Dust and hair sucked from a robot vacuum rise through an upright ABS tube, 32 mm outside and 29 mm inside, and have to be turned forward into a dust box. The tube ends 18 mm below the axis of the box's 28 mm port, whose face lies 31.3 mm ahead of the tube's axis; a foam ring 4 mm thick, squeezed to 3, seals that face. Behind the tube's axis there are only 19 mm to a cover. The vacuum reaches 14 kPa, and 50,000 are needed a year.

From the tube's end up to the port's axis there are only 18 mm, so a bend could have a middle radius of 18 mm at most. That is no room for a sweeping bend, and a curved bore would need a curved core. I use a short upright chamber with a closed top and a straight spigot out of its front. Both bores are then straight: one core comes from below, one slide from the front. It is injection moulded in ABS, which glues well to the tube.

The chamber is 36.8 mm across, so 18.4 mm lie behind the axis. A socket of 32.2 mm takes the last 10 mm of the tube, and above it the bore narrows to 30.6 mm, a shoulder that sets the depth. The spigot has the port's 28 mm bore and a 2.5 mm wall, and ends 28.4 mm ahead of the axis, which leaves the seal its 3 mm. The square turn costs some pressure and lets dirt strike the closed top; that is the price of the tight space.

The model, in CadQuery:

```python
"""Dust elbow. The tube's axis is at x = y = 0 and the front is -y; z counts from the floor, so the port's axis lies at 320."""

from math import cos, radians, sin
import cadquery as cq

DRAFT = 0.6
ROBOT_Y = -50  # the robot's centre when docked; like INNER and PIPE, it counts from the middle of the robot's station
INNER = (192, -123.5, 82)
PIPE_ANGLE = 36
PIPE_R = 195
PIPE_D = 32
PIPE = (PIPE_R * sin(radians(PIPE_ANGLE)), ROBOT_Y + PIPE_R * cos(radians(PIPE_ANGLE)))
DUST_INLET_Z = 320

SOCKET = 10
ELBOW_Z, ELBOW_FACE = DUST_INLET_Z - 28, INNER[2] - 2.6 - PIPE[1]

upper = cq.Workplane("XY", origin=(0, 0, DUST_INLET_Z)).circle((PIPE_D + 4.8) / 2).extrude(19, taper=DRAFT)
lower = (
    cq.Workplane("XY", origin=(0, 0, DUST_INLET_Z))
    .workplane(invert=True)
    .circle((PIPE_D + 4.8) / 2)
    .extrude(DUST_INLET_Z - ELBOW_Z, taper=DRAFT)
)
port = cq.Workplane("XZ", origin=(0, 0, DUST_INLET_Z)).circle((PIPE_D + 1) / 2).extrude(-ELBOW_FACE)

socket = cq.Workplane("XY", origin=(0, 0, ELBOW_Z)).circle((PIPE_D + 0.2) / 2).extrude(SOCKET, taper=DRAFT)
bore = (
    cq.Workplane("XY", origin=(0, 0, ELBOW_Z + SOCKET))
    .circle((PIPE_D - 1.4) / 2)
    .extrude(DUST_INLET_Z + 16.5 - ELBOW_Z - SOCKET, taper=DRAFT)
)
port_bore = (
    cq.Workplane("ZX", origin=(0, ELBOW_FACE, DUST_INLET_Z))
    .circle((PIPE_D - 4) / 2)
    .extrude(-ELBOW_FACE, taper=DRAFT)
)

result = upper.union(lower).union(port).cut(socket).cut(bore).cut(port_bore)
```
